Two battery packs stand side by side in the nose of a survey drone, and need a floor.

- Each pack: 65 wide, 205 long, 92 high, 2.55 kg; centres 34.5 mm either side of the middle. They start at the front bulkhead, and 15 mm of sponge lies behind them.
- The floor spans between two bulkheads whose faces are 220 mm apart. At its level the shell's inside is about 157 mm wide in front and 298 behind, curved between.
- Two straps of 20 × 1.5 mm webbing go round each pack, 45 and 160 mm behind the front bulkhead.
- An airspeed sensor sits 90 mm left of the middle, on two M3 screws 65.5 and 105.5 mm behind the front bulkhead. Its screws are driven from above; the underside is closed later.
- Load: 2.5 g in flight, so 125 N. The packs warm up and need air from below.
- Yearly need: 120.

A flat floor between two bulkheads suits 3 mm birch ply, laser-cut and sealed with paint. Its edge follows the shell.

Carried at its ends only, it bends with 125 × 220 / 8 = 3440 N mm. Across the middle about 210 mm of wood is left, so the stress is 3440 / (210 × 9 / 6) = 11 MPa, which birch ply bears easily.

The straps pass through slots 24 mm long. The outer ones are 4 mm wide. The middle one is 5 mm, because one strap from each pack shares it in the 4 mm gap between the packs. Under each pack a 20 × 70 mm slot lets air reach its base.

The sensor's two holes are 4.2 mm, for the barrels of tee nuts bonded from below, as nobody can hold a nut there once the belly is on.

The part in CadQuery (millimetres):

```python
"""Battery tray. x runs to the left, y aft from the drone's nose, z up from the middle of the ply; the front bulkhead's rear face is at y = 84.5."""

import math
import cadquery as cq

SIDES = (1, -1)  # left, right
BOND = 0.15  # glue line
PLY = 3
HULL_WALL = 1.5
HULL_FULL = 2.3
HULL_ROWS = [(0, 0, 0, 0), (15, 45, 36, 29), (50, 83, 68, 51), (120, 121, 103, 74), (250, 154, 135, 96), (400, 170, 145, 113),
             (550, 174, 140, 130), (750, 169, 122, 146), (950, 147, 99, 137), (1150, 113, 80, 106), (1262, 95, 69, 86)]
TAIL_JOINT = HULL_ROWS[-1][0]
NOSE_CUT = 6  # the tip is a separate cap, as a sheet will not draw into it
NOSE_BULKHEAD = 83
PACK_BULKHEAD = 306
TRAY_H, PACK, PACK_X, PACK_STRAPS, WEBBING = -43.5, (65, 205, 92), 34.5, (45, 160), (20, 1.5)
AIRSPEED, AIRSPEED_AT = (24, 30, 12), (90, 170)
TEE_NUTS = {3: (12, 4), 4: (15, 5.5)}
EAR = 5  # a box's screws stand this far beyond its ends


def last_at(values, t):
    """The index of the last of the rising values that is not above t."""
    return sum(v <= t for v in values) - 1


def faired(knots, rows, t):
    """The row at t, on curves that pass through the given rows and never overshoot them."""
    rates = [[(v - u) / (q - p) for u, v in zip(a, b)] for a, b, p, q in zip(rows, rows[1:], knots, knots[1:])]
    slopes = [rates[0], *([2 * p * q / (p + q) if p * q > 0 else 0 for p, q in zip(a, b)] for a, b in zip(rates, rates[1:])), rates[-1]]
    k = min(max(last_at(knots, t), 0), len(knots) - 2)
    h = knots[k + 1] - knots[k]
    t = (t - knots[k]) / h
    return [(1 + 2 * t) * (1 - t) ** 2 * a + t * (1 - t) ** 2 * h * p + t * t * (3 - 2 * t) * b + t * t * (t - 1) * h * q for a, b, p, q in zip(rows[k], rows[k + 1], slopes[k], slopes[k + 1])]


def arch(y, half, high, full):
    """Half a section across y, from one side over the crown to the other; full is 2 for an ellipse and more for a squarer one."""
    turns = [k * math.pi / 200 for k in range(201)]
    rise = [abs(math.sin(t)) ** (2 / full) if 0 < k < 200 else 0 for k, t in enumerate(turns)]
    fine = [cq.Vector(half * math.copysign(abs(math.cos(t)) ** (2 / full), math.cos(t)), y, high * r) for t, r in zip(turns, rise)]
    run = [0]
    for a, b in zip(fine, fine[1:]):
        run.append(run[-1] + (b - a).Length)
    spots = [(last_at(run, s), s) for s in (run[-1] * k / 12 for k in range(1, 12))]
    points = [fine[0], *(fine[i] + (fine[i + 1] - fine[i]) * ((s - run[i]) / (run[i + 1] - run[i])) for i, s in spots), fine[-1]]
    tangents = [cq.Vector(0, 0, way * high).normalized() * (run[-1] / 12) for way in SIDES]
    return cq.Edge.makeSpline(points, tangents=tangents, parameters=list(range(13)), scale=False)


def ring(y, half, top, bottom, full):
    return cq.Wire.assembleEdges([arch(y, half, top, full), arch(y, half, -bottom, full)])


def hull_row(s, inset=0.0):
    """Half width, height and depth at a station, so far inside the skin."""
    row = lambda s: faired([math.sqrt(r[0]) for r in HULL_ROWS], [r[1:] for r in HULL_ROWS], math.sqrt(s))
    return [v - inset * math.hypot(1, (b - a) / 0.2) for v, a, b in zip(row(s), row(s - 0.1), row(s + 0.1))]


def hull_stations(count=26):
    a, b = math.sqrt(NOSE_CUT), math.sqrt(TAIL_JOINT)
    return [(a + (b - a) * k / (count - 1)) ** 2 for k in range(count)]


def hull(inset=0.0):
    return cq.Solid.makeLoft([ring(s, *hull_row(s, inset), HULL_FULL) for s in hull_stations()])


def deck_outline(h):
    """The hull's inside at height h, laid at z = 0."""
    level = cq.Face.makePlane(4000, 4000, cq.Vector(0, 0, h), cq.Vector(0, 0, 1))
    return hull(HULL_WALL + BOND).intersect(level).Faces()[0].translate(cq.Vector(0, 0, -h))


def between(s0, s1):
    """The stretch between two frames."""
    y0, y1 = s0 + PLY / 2, s1 - PLY / 2
    corners = [cq.Vector(x, y, 0) for x, y in ((-200, y0), (200, y0), (200, y1), (-200, y1))]
    return cq.Face.makeFromWires(cq.Wire.makePolygon(corners, close=True))


def ears(x, y, size):
    return [(x, y + end * (size[1] / 2 + EAR)) for end in SIDES]


PACK_FROM = NOSE_BULKHEAD + PLY / 2

outline = deck_outline(TRAY_H - PLY / 2).intersect(between(NOSE_BULKHEAD, PACK_BULKHEAD)).Faces()[0]
deck = cq.Workplane("XY", obj=outline)
result = deck.extrude(PLY / 2).union(deck.extrude(-PLY / 2))

# strap slots
for x, w in ((0, 2 * PACK_X - PACK[0] + 1), *[(s * (PACK_X + PACK[0] / 2 + 1.5), 4) for s in SIDES]):
    for y in PACK_STRAPS:
        slot = cq.Workplane("XY").box(w, WEBBING[0] + 4, 2 * PLY).edges("|Z").fillet(1.5)
        result = result.cut(slot.translate((x, PACK_FROM + y, 0)))

vents = (
    cq.Workplane("XY", origin=(0, 0, -PLY))
    .pushPoints([(s * PACK_X, PACK_FROM + PACK[1] / 2) for s in SIDES])
    .slot2D(70, 20, 90)
    .extrude(2 * PLY)
)
nut_holes = (
    cq.Workplane("XY", origin=(0, 0, -PLY))
    .pushPoints(ears(*AIRSPEED_AT, AIRSPEED))
    .circle((TEE_NUTS[3][1] + 0.2) / 2)
    .extrude(2 * PLY)
)

result = result.cut(vents).cut(nut_holes)
```
